Background: the motor of a small servo drives this wheel, which passes the torque on to a pinion fixed in its middle.

- Driving pinion: module 0.3, 10 teeth, 20°, shifted +0.4, teeth thinned by 0.01. Centre distance 8.85 mm; total backlash 0.05 mm.
- Driven pinion, coaxial: module 0.3, 11 teeth, 20°, shift +0.48, thinned by 0.01. Its end is turned down to Ø3.7 over 1 mm, leaving stub teeth, and is pressed in from above.
- Height: from the wheel's lower face to the next wheel above is 1.25 mm, of which 0.15 is end float.
- Motor torque 17.5 mN·m at stall; this wheel turns at up to 2,900 rpm, greased.
- 50,000 a year.

A centre distance of 8.85 at module 0.3 means 59 teeth in all, so the wheel has 49. Its shift of −0.4 balances the pinion's and keeps that distance. The pinion gives 0.01 of the backlash, so these teeth are thinned by 0.04.

The tooth force is 17.5 / 1.5 = 11.7 N. Over a face of 1 mm that is 11.7 / (1 × 0.3) = 39 MPa before the form factor, so a thin wheel is enough, and 0.1 mm stays free above it after the float.

It is hobbed from turned 16MnCr5 and case-hardened for wear at this speed. The middle is a broached hole with 11 grooves that take the pinion's stub teeth, 0.02 tight on their tips. Torque then passes through teeth and does not rely on the press. A countersink on the upper face leads the pinion in.

CAD program (build123d, mm):

```python
"""First wheel."""

import math
from build123d import *

LIGHT_PRESS = 0.02
MESH_1 = (0.3, 10, 49, 0.4, 0.05)
MESH_2 = (0.3, 11, 49, 0.48, 0.04)
PRESSURE_ANGLE, PINION_THINNING = 20, 0.01  # the wheel takes the rest of the backlash
SMALL_CHAMFER = 0.2
FIRST_FACE = 1
FIRST_STUB_D = 3.7


def polar(radius, angle):
    return radius * math.cos(angle), radius * math.sin(angle)


def turned(points, x=0, y=0):
    """A solid of revolution about an upright axis, from its (radius, z) outline."""
    with BuildPart(mode=Mode.PRIVATE) as body:
        with BuildSketch(Plane.XZ):
            Polygon(*points, align=None)
        revolve(axis=Axis.Z)
    return body.part.moved(Location((x, y, 0)))


def pinion_of(mesh):
    """A gear is its module, teeth, shift and thinning."""
    return mesh[0], mesh[1], mesh[3], PINION_THINNING


def wheel_of(mesh):
    return mesh[0], mesh[2], -mesh[3], round(mesh[4] - PINION_THINNING, 3)


def tip_d(gear):
    module, teeth, shift, _ = gear
    return module * (teeth + 2 + 2 * shift)


def root_d(gear):
    return tip_d(gear) - 4.5 * gear[0]


def half_tooth(gear, radius):
    """Half the angle that an involute tooth spans at that radius; below the base circle the flank is radial."""
    module, teeth, shift, thinning = gear
    alpha = math.radians(PRESSURE_ANGLE)
    there = math.acos(min(module * teeth / 2 * math.cos(alpha) / radius, 1))
    thick = module * (math.pi / 2 + 2 * shift * math.tan(alpha)) - thinning
    return thick / (module * teeth) + (math.tan(alpha) - alpha) - (math.tan(there) - there)


def toothed(gear, more=0.0):
    """The outline of a spur gear with round roots and a tooth on +x; more is stock on the tips."""
    module, teeth, *_ = gear
    top, bottom = tip_d(gear) / 2 + more, root_d(gear) / 2
    start = bottom + 0.35 * module
    flank = [(r, half_tooth(gear, r)) for r in (start + (top - start) * k / 5 for k in range(6))]
    pitch, foot, land = 2 * math.pi / teeth, flank[0][1], flank[-1][1]
    edges = []
    for mid in (k * pitch for k in range(teeth)):
        edges += [Edge.make_spline([Vector(*polar(r, mid + side * a)) for r, a in flank]) for side in (-1, 1)]
        edges.append(Edge.make_three_point_arc(*(polar(top, mid + a) for a in (-land, 0, land))))
        edges.append(Edge.make_three_point_arc(polar(start, mid + foot), polar(bottom, mid + pitch / 2), polar(start, mid + pitch - foot)))
    face = Face(Wire(edges))
    return face if face.normal_at().Z > 0 else -face


def stub_socket(pinion, stub_d):
    """The corners of the broached hole that takes a pinion's stub teeth, tight on their tips."""
    teeth, inner, outer = pinion[1], pilot_d(pinion) / 2, (stub_d - LIGHT_PRESS) / 2
    flank = [(r, half_tooth(pinion, r)) for r in (inner, (inner + outer) / 2, outer)]
    tooth = [(r, -a) for r, a in flank] + [(outer, 0)] + flank[::-1] + [(inner, math.pi / teeth)]
    return [polar(r, 2 * math.pi * k / teeth + a) for k in range(teeth) for r, a in tooth]


def pilot_d(pinion):
    """The drill that clears a pinion's root circle."""
    return math.ceil(root_d(pinion) * 10 + 0.5) / 10


def countersink(mate, z):
    """Leads a pinion's stub teeth into the broached hole."""
    r = pilot_d(mate) / 2 + SMALL_CHAMFER
    return turned([(0, z), (r, z), (0, z - r)])


gear = wheel_of(MESH_1)
face = FIRST_FACE
mate = pinion_of(MESH_2)
stub_d = FIRST_STUB_D

with BuildPart() as wheel:
    extrude(toothed(gear), amount=face)
    with BuildSketch():
        Polygon(*stub_socket(mate, stub_d), align=None)
    extrude(amount=face, mode=Mode.SUBTRACT)
    add(countersink(mate, face), mode=Mode.SUBTRACT)

result = wheel.part
```
